A hand trolley for a pool-cleaning robot has two 186 mm wheels, and each needs a pivot that also covers its hub, 40,000 a year in all. Measured outward from the trolley's centre plane, the pivot passes 16.3 mm holes in a rib at 120.6 to 123.4 mm and in a wall at 158.5 to 161.5 mm, then the wheel's hub at 162 to 196 mm, whose bore is 16.2 mm at its narrowest and whose spoke windows begin at a radius of 21 mm. The wheel turns by hand and takes shocks of 230 N at 180 mm from the centre plane; the space inside the rib is open from below, and everything is splashed with pool water and left in the sun.

Pivot and cap are one acetal moulding, which slides on a plastic hub without grease and doesn't rust. Plain acetal chalks and cracks in the sun, so the grade must be a UV-stabilised one. The shank is 16 mm across, to run in the 16.2 mm bore. The shock bends it at the wall's outer face: 230 × 18.5 = 4,260 N mm on a 16 mm tube with an 8.4 mm bore gives about 11 MPa, which is low for acetal.

It is moulded lying down, so the shank needs no draft and stays parallel. One side core hollows it to keep the wall at 3.3 to 4.2 mm away from the clip's groove, and another forms the cap's face. The cap is 40 mm across and stops just short of the spoke windows. Its underside lies 0.3 mm outside the hub.

A groove at 119 to 120.35 mm takes a bought DIN 6799 clip, pushed on from below. Under the groove, 12 mm across, only 1.3 mm of wall is left, or 45 mm² in all; a pull along the shank as great as the 230 N shock would put about 5 MPa on it, which is low too. The clip bears on the inner rib, so the wheel comes off with a screwdriver.

The model, in build123d:

```python
"""Hubcap axle. Z outward from the caddy's middle."""

import math
from build123d import *

LEAST_DRAFT = 0.6
TYRE_WIDE = 36
CADDY_WHEEL_Y = 180
CADDY_AXLE_D = 16
CLIP_Y = 119


def outline(points, inset=0.0):
    """A closed sketch through corners (u, v) or (u, v, radius), moved inward by inset."""
    area = sum(a[0] * b[1] - b[0] * a[1] for a, b in zip(points, [*points[1:], points[0]]))
    points = list(points if area > 0 else points[::-1])
    spots, corners = [Vector(p[0], p[1]) for p in points], []
    for k, p in enumerate(points):
        come, go = (spots[k] - spots[k - 1]).normalized(), (spots[(k + 1) % len(spots)] - spots[k]).normalized()
        turn = math.atan2(come.cross(go).Z, come.dot(go))
        inward = Vector(-come.Y - go.Y, come.X + go.X).normalized()
        tip = spots[k] + inward * (inset / math.cos(turn / 2))
        if len(p) > 2 and p[2]:
            r = max(p[2] - math.copysign(1, turn) * inset, 0.3)
            leg = r * abs(math.tan(turn / 2))
            corners.append((tip - come * leg, tip + inward * math.copysign(r / math.cos(turn / 2) - r, turn), tip + go * leg))
        else:
            corners.append((tip,))
    edges = []
    for corner, following in zip(corners, [*corners[1:], corners[0]]):
        if len(corner) > 1:
            edges.append(Edge.make_three_point_arc(*corner))
        edges.append(Edge.make_line(corner[-1], following[0]))
    return Face(Wire(edges))


def slope(degrees):
    return math.tan(math.radians(degrees))


def peg(at, d, start, end, draft=0.0, on=Plane.XY):
    """A round boss or hole, d across at start; it narrows toward end by the draft."""
    foot = Plane(on.from_local_coords((at[0], at[1], start)), x_dir=on.x_dir, z_dir=on.z_dir * math.copysign(1, end - start))
    high = abs(end - start)
    return Solid.make_cone(d / 2, d / 2 - high * slope(draft), high, foot) if draft else Solid.make_cylinder(d / 2, high, foot)


def turned(profile, inset=0.0, angle=360):
    """A profile of (radius, height) corners, revolved about Z."""
    return Solid.revolve(Plane.XZ * outline(profile, inset), angle, Axis.Z)


HUBCAP_Y = CADDY_WHEEL_Y + TYRE_WIDE / 2 - 1.7


def hubcap_bore():
    return peg((0, 0), 9.4, CLIP_Y - 4, HUBCAP_Y + 0.8, LEAST_DRAFT)


cap, r = HUBCAP_Y, CADDY_AXLE_D / 2
with BuildPart() as axle:
    add(turned([(0, CLIP_Y - 4), (r - 1, CLIP_Y - 4), (r, CLIP_Y - 3), (r, CLIP_Y), (6, CLIP_Y), (6, CLIP_Y + 1.35), (r, CLIP_Y + 1.35), (r, cap), (20, cap + 0.3), (20, cap + 1.8),
                (19, cap + 2.4), (11.5, cap + 3.4), (11, cap + 2.6), (10, cap + 3.5), (4, cap + 3.8), (0, cap + 3.8)]))
    add(hubcap_bore(), mode=Mode.SUBTRACT)

result = axle.part
```
